Twelve times a year we need the closing disc of a butterfly valve that shuts a furnace's foreline, a pipe of 102.3 mm bore, against one atmosphere from either side. It turns 90° in a rubber seat of 101.3 bore, whose two flat pads face each other 97 apart along the stem and must seal round it. Measured along the stem from the pipe's centre, with the actuator on the plus side, the stem is 15.95 round down to -22.5, then 10.94 square to -46, and a round pilot of 10.9 beyond; it brings up to 40 N·m, and the gas carries traces of pump oil.

The disc must seal at its rim and still turn out of the rubber. I make it a slice of a ball, 22 thick, so the rim draws away from the seat as it swings. A cylindrical land 3 wide and 102.3 across does the sealing and squeezes the rubber by 0.5.

Where the stem passes, the rim is cut to two flats 98 apart. The pads press 0.5 on these all round the stem's holes, which closes the leak along the stem.

The stem's hole is 16, with 3 mm of metal on each side. One atmosphere puts 822 N on the disc. Each half bends about the stem with 411 N × 21.7 mm, under 2 MPa in those two skins.

A broached square of 11.04 at the far end drives the disc without pins or screws that could drop into the line. Over 23 mm of engagement, 40 N·m presses with 2T/(a²L), about 29 MPa. Stainless 304, turned from a slice of bar, keeps the sealing rim free of rust.

CAD program (CadQuery, mm):

```python
"""Foreline disc."""

import math
import cadquery as cq

PORT_D = 508
DUCT_D = 324
DUCT_T = 5
ASA = {
    2: (152, 120.7, 4, 18, 14, 60.3, 4, 70),
    4: (229, 190.5, 8, 18, 20, 114.3, 6, 150),
    5: (254, 215.9, 8, 18, 22, 140, 6, 150),
    6: (279, 241.3, 8, 22, 22, 168, 7, 185),
    8: (343, 298.5, 8, 22, 24, 219, 8, 240),
    12: (483, 431.8, 12, 22, 24, DUCT_D, DUCT_T, 360),
    20: (698.5, 635, 20, 26, 32, PORT_D, 8, 560),
}

STEMS = {6: (20, 14), 4: (16, 11), 2: (16, 11)}  # diameter, and the square of ISO 5211
DISC_WALL = 3
DISC_LAND = 3


def clear_bore(size):
    return ASA[size][5] - 2 * ASA[size][6]


def disc_hub(size):
    """How far the disc's two flats lie from its middle; each is as wide as the disc is thick."""
    return math.floor(math.sqrt((clear_bore(size) / 2) ** 2 - (STEMS[size][0] / 2 + DISC_WALL) ** 2))


def disc_square(size):
    """From where to where along the stem a square hole lets the stem drive the disc; beyond it the stem is a thinner pilot."""
    return -disc_hub(size), 2 * STEMS[size][1] + 4 - disc_hub(size)


def ball_slice(size):
    ball = cq.Workplane("XY").sphere(math.hypot(clear_bore(size), DISC_LAND) / 2)
    return cq.Workplane("XY").cylinder(STEMS[size][0] + 2 * DISC_WALL, clear_bore(size) / 2).intersect(ball)


size = 4

r = clear_bore(size) / 2
square_end = disc_square(size)[1]
square = STEMS[size][1] + 2 * 0.02

pilot_bore = (
    cq.Workplane("YZ", origin=(square_end, 0, 0))
    .circle(STEMS[size][0] / 2)
    .extrude(r + 1 - square_end)
)
square_bore = (
    cq.Workplane("YZ", origin=(-r - 1, 0, 0))
    .rect(square, square)
    .extrude(square_end + r + 1)
)

result = (
    ball_slice(size)
    .intersect(cq.Workplane("XY").box(2 * disc_hub(size), 2 * (r + 1), 2 * r))
    .cut(pilot_bore)
    .cut(square_bore)
)
```
